- Floor of a wheeled cabinet for a 90 kg compressor that meets 2.5 g jolts; 150 a year, indoors.
- Datum: centre of its upper face; x across, y rearward, mm.
- Castors below: M6 on 48 squares at (±162,±193).
- Pump capsule: M6 at (±68,32), (±68,168); M8 at (84,14), (−44,14), (−84,186), (44,186).
- Units screwed down from above, M6: 100 squares about (151.5,−150) and (−74,−165); (101.5,96), (201.5,196); 64 × 110 about (−171,−22).
- Brackets, which carry their own nuts, screwed from below, M6: (−60,221), (20,221), (−112,−75), (−112,60), (−112,175), (140,14), (170,14).
- Channel below: M6 at (±195,14).
- M5 earths: (−200,130), (−165,60), (−145,80), (−200,−190), (−112,205).
- End panels: inner faces at y ±248.5, M5 at x ±60 and ±180, 15 down; lower edges 25 down.
- Cover's inner faces: x ±223.5.

The floor must carry 90 kg through jolts and also give the end panels something to screw to. One folded tray does both. I use 3.04 mm DC01, laser cut, folded and zinc plated.

All four edges turn down 25 mm, level with the panels' lower edges. Two such flanges make the section over 20 times as stiff as the flat sheet, and leave the top clear. The end flanges lie against the panels at y ±248.5. The side flanges stand at x ±221, 2.5 mm inside the cover. The corners stay open, so each fold is straight and nothing needs welding.

Screws from above and through the panels go into pressed nuts, in 8.7 mm holes for M6 and 6.4 mm for M5, so nobody has to reach underneath with a spanner. Where a bracket brings its own nuts, the hole is 7.5 mm, which gives an M6 screw 0.75 mm of play all round for errors in the folds.

The model, in FreeCAD:

```python
"""Base. z is the height above the ground on which the castors stand; the upper face, the brief's datum, lies at DECK_Z = 73.04."""

import math
import FreeCAD as App
import Part
from FreeCAD import Vector

BACK = Vector(0, 1, 0)
DOWN = Vector(0, 0, -1)
THIN = 1.52
THICK = 3.04
CLEAR = {3: 3.4, 4: 4.5, 5: 5.5, 6: 6.6, 8: 8.5}
WIDE_CLEAR = {4: 5.5, 5: 6.5, 6: 7.5}  # across bends and on weldments
CLINCH = {3: (4.2, 6.3, 1.5), 4: (5.4, 7.9, 2), 5: (6.4, 8.7, 2), 6: (8.7, 11, 4)}  # hole, body, height
WIDTH = 450
DEPTH = 500
SKIRT_Z = 48  # lower edge of cover and panels
FACE_Y = DEPTH / 2
INNER_Y = FACE_Y - THIN
SEAM = 2.5  # between cover and panels
PANEL_X = WIDTH / 2 - THIN - SEAM
PANEL_SCREW_XS, PANEL_SCREW_Z = (-180, -60, 60, 180), SKIRT_Z + 10
CASTOR_H = 70
CASTOR_PITCH = 48
CASTOR_X, CASTOR_Y = 162, 193
DECK_Z = CASTOR_H + THICK
SUPPLY_X = 151.5
CAPSULE_XY = (0, 100)
MOUNT_PITCH = 136
SNUBBER_XS, SNUBBER_Y = (-84, 44), 86
BEARER_PITCH, BEARER_BOLT_Y = 390, CAPSULE_XY[1] - SNUBBER_Y  # a channel under the deck, which carries the front mounts and snubbers out to the skirts
ADSORBER_XY, BUFFER_XY = (SUPPLY_X, -150), (-74, -165)
VESSEL_PITCH = 100
SEPARATOR_XY = (SUPPLY_X, 146)
MANIFOLD_Y = 218
VALVE_FOOT_XS = (-60, 20)
STAY_PITCH = 30
TRAY_X = -100
TRAY_SCREW_X = TRAY_X - 12
TRAY_SCREW_YS = (-75, 60, 175)
TRANSFORMER_XY = (-171, -22)
TRANSFORMER_PITCH = (64, 110)
EARTH_STUDS_XY = [(-200, 130), (-165, 60), (-145, 80), (-200, -190), (-112, 205)]


def corners(x, y):
    return [(i * x / 2, j * y / 2) for i in (-1, 1) for j in (-1, 1)]


def around(centre, points):
    """Points given from a centre, as places on the deck."""
    return [(centre[0] + x, centre[1] + y) for x, y in points]


CASTORS = corners(2 * CASTOR_X, 2 * CASTOR_Y)
CASTOR_STUDS = [p for c in CASTORS for p in around(c, corners(CASTOR_PITCH, CASTOR_PITCH))]
MOUNTS = around(CAPSULE_XY, corners(MOUNT_PITCH, MOUNT_PITCH))
SNUBBERS_XY = [(s * x, s * SNUBBER_Y) for s in (-1, 1) for x in SNUBBER_XS]
SNUBBERS = around(CAPSULE_XY, SNUBBERS_XY)
BEARER_STUDS = [(s * BEARER_PITCH / 2, BEARER_BOLT_Y) for s in (-1, 1)]
VESSELS = [ADSORBER_XY, BUFFER_XY]
SEPARATOR_EARS = [(s * VESSEL_PITCH / 2, s * VESSEL_PITCH / 2) for s in (-1, 1)]
VESSEL_SCREWS = [p for v in VESSELS for p in around(v, corners(VESSEL_PITCH, VESSEL_PITCH))] + around(SEPARATOR_XY, SEPARATOR_EARS)
COOL_RISER_X = 110
LINK_RISER_X = 200
STAY_X = (COOL_RISER_X + LINK_RISER_X) / 2
VALVE_FEET = [(x, MANIFOLD_Y + 3) for x in VALVE_FOOT_XS]
TRAY_FEET = [(TRAY_SCREW_X, y) for y in TRAY_SCREW_YS]
STAY_FEET = [(STAY_X + s * STAY_PITCH / 2, BEARER_BOLT_Y) for s in (-1, 1)]
UNDER_SCREWS = VALVE_FEET + TRAY_FEET + STAY_FEET
TRANSFORMER_SCREWS = around(TRANSFORMER_XY, corners(*TRANSFORMER_PITCH))


def pierce(places, d):
    """Cutters for holes through the deck at these places."""
    return [Part.makeCylinder(d / 2, THICK + 2, Vector(x, y, CASTOR_H - 1)) for x, y in places]


def fold(start, end, out, way, t, depth):
    """A flange, depth over all, folded toward way. The bend begins on the outer face along start to end, where the sheet runs on toward out."""
    def at(u, v):
        return start + out * u + way * v

    def bend(r):
        k = r * math.sqrt(0.5)
        return Part.Arc(at(0, 2 * t - r), at(k, 2 * t - k), at(r, 2 * t)).toShape()

    section = Part.Wire([
        bend(2 * t),
        Part.makeLine(at(2 * t, 2 * t), at(2 * t, depth)),
        Part.makeLine(at(2 * t, depth), at(t, depth)),
        Part.makeLine(at(t, depth), at(t, 2 * t)),
        bend(t),
        Part.makeLine(at(0, t), at(0, 0)),
    ])
    return Part.Face(section).extrude(end - start)


x, y = PANEL_X - 2 * THICK, INNER_Y - 2 * THICK
deck = Part.makeBox(2 * x, 2 * y, THICK, Vector(-x, -y, CASTOR_H))
flanges = []
for s in (-1, 1):
    flanges.append(fold(Vector(-x, s * y, DECK_Z), Vector(x, s * y, DECK_Z), Vector(0, s, 0), DOWN, THICK, DECK_Z - SKIRT_Z))
    flanges.append(fold(Vector(s * x, -y, DECK_Z), Vector(s * x, y, DECK_Z), Vector(s, 0, 0), DOWN, THICK, DECK_Z - SKIRT_Z))
base = deck.multiFuse(flanges).removeSplitter()

# each panel screw cutter runs through both the front and the back flange
holes = [Part.makeCylinder(CLINCH[5][0] / 2, DEPTH, Vector(sx, -FACE_Y, PANEL_SCREW_Z), BACK) for sx in PANEL_SCREW_XS]
holes += pierce(CASTOR_STUDS + BEARER_STUDS, 6)
holes += pierce(EARTH_STUDS_XY, 5)
holes += pierce(MOUNTS, CLEAR[6])
holes += pierce(SNUBBERS, CLEAR[8])
holes += pierce(UNDER_SCREWS, WIDE_CLEAR[6])
holes += pierce(VESSEL_SCREWS + TRANSFORMER_SCREWS, CLINCH[6][0])

result = base.cut(Part.makeCompound(holes))
Part.show(result)
```
